The side of an armchair's back cushion needs its own piece of cover, between the front cover and the cloth behind. Seen from the side, with heights up the frame from its foot, the cushioned back runs from 100 to 532 mm, is 86 mm deep at the bottom and 102 mm near its rounded top, and turns into the front with a 16 mm radius; its flat side lies 239 mm from the chair's middle, the arm stands close against its lower part, and a frame post 45 mm deep leaves through the bottom. It gets rubbed in daily use, is seen above the arm, and is needed 2,000 times a year for the left side.

One cloth drawn round both the curved front and the flat side would pleat at the rounded top corner. A separate side panel, cut to the back's own outline, avoids that. I make it from polyester suede, 1 mm thick, to match the panels next to it.

The seam runs 236 mm from the middle, 3 mm in from the flat side. There it lies on the rounding, follows the outline as a neat edge, and stays clear of the arm that slides in alongside. Behind, the panel ends at the same line, and the panel sewn to it carries the cloth on to the staples. The program draws the panel as it sits on the back and stops it at the seam; cloth cut to that line would leave nothing to sew by. So I have the panel cut from a flat pattern with 10 mm more beyond the whole seam line, which is turned in under the cover when it is sewn. The panel sewn to it needs the same 10 mm along this seam, and I ask its designer for that.

The bottom is left open round the post, so the finished cover can be pulled down over the frame from above.

CAD program (FreeCAD, mm):

```python
"""Left back boxing. One of the five panels that are sewn together."""

import math

import FreeCAD as App
import Part
from FreeCAD import Vector

LEFT = -1
HALF = 239  # half width of the seat box and the back frame
CLOTH = 1  # one thickness for suede, webbing and nonwoven
SNIP = 2  # the room that a cover leaves round a post
POST_D, BACK_H = 45, 505
PAD_FOOT = 100
ROLL_R, BROW_R, SIDE_R = 27, 58, 16  # the top's rear and front roundings, and the sides'
BACK_FRONT = [(102, BACK_H + ROLL_R - BROW_R), (102, 420), (83, 300), (84, 190), (86, PAD_FOOT)]  # thickness of pad and frame together, height
BOXING_Y = 236  # the seam line; the flat pattern has 10 mm more beyond it, to sew by


def cos(degrees):
    return math.cos(math.radians(degrees))


def back_profile(y, sunk, foot, skin=0):
    """The back from the side, with its top and front sunk by that much."""
    roll, brow = ROLL_R - sunk, BROW_R - sunk + skin
    top, thick = BACK_H + roll + skin, BACK_FRONT[0][0]
    front = [(sunk - skin - t, h - skin * (h == PAD_FOOT)) for t, h in BACK_FRONT]
    roll_mid = (-roll + (roll + skin) * cos(45), BACK_H + (roll + skin) * cos(45))
    brow_mid = (BROW_R - thick - brow * cos(45), front[0][1] + brow * cos(45))

    def at(point):
        return Vector(point[0], y, point[1])

    rear = [at(p) for p in [front[-1], *foot, (skin, BACK_H)]]
    roll_end, brow_start = at((-roll, top)), at((BROW_R - thick, top))
    face = Part.BSplineCurve()
    face.interpolate(
        Points=[at(p) for p in front],
        InitialTangent=Vector(0, 0, -1),
        FinalTangent=Vector(0, 0, -1),
    )
    curves = [Part.LineSegment(a, b) for a, b in zip(rear, rear[1:])]
    curves += [
        Part.Arc(rear[-1], at(roll_mid), roll_end),
        Part.LineSegment(roll_end, brow_start),
        Part.Arc(brow_start, at(brow_mid), at(front[0])),
        face,
    ]
    return Part.Wire([c.toShape() for c in curves])


def back_edge(foot, skin=0):
    """The rounded left side of the padded back."""
    shoulder, r = HALF - SIDE_R, SIDE_R + skin
    edge = [(shoulder + r * cos(90 - a), r * (1 - cos(a))) for a in range(0, 91, 18)]
    wires = [back_profile(LEFT * y, sunk, foot, skin) for y, sunk in edge]
    return Part.makeLoft(wires, True, False, False, 8)


cover_foot = [(CLOTH, PAD_FOOT - CLOTH)]

# the post gap opens the foot, and its front edge slopes at 45 degrees
post_gap = [(-POST_D - SNIP - 5, PAD_FOOT), (0, PAD_FOOT - POST_D - SNIP - 5)]
post_gap = [(-(POST_D + SNIP), PAD_FOOT), (0, PAD_FOOT - (POST_D + SNIP))]

back_slice = Part.makeBox(
    2 * BACK_H, 2 * HALF - BOXING_Y, 2 * BACK_H, Vector(-BACK_H, -2 * HALF, 0)
)

result = back_edge(cover_foot, CLOTH).cut(back_edge(post_gap)).common(back_slice)
Part.show(result)
```
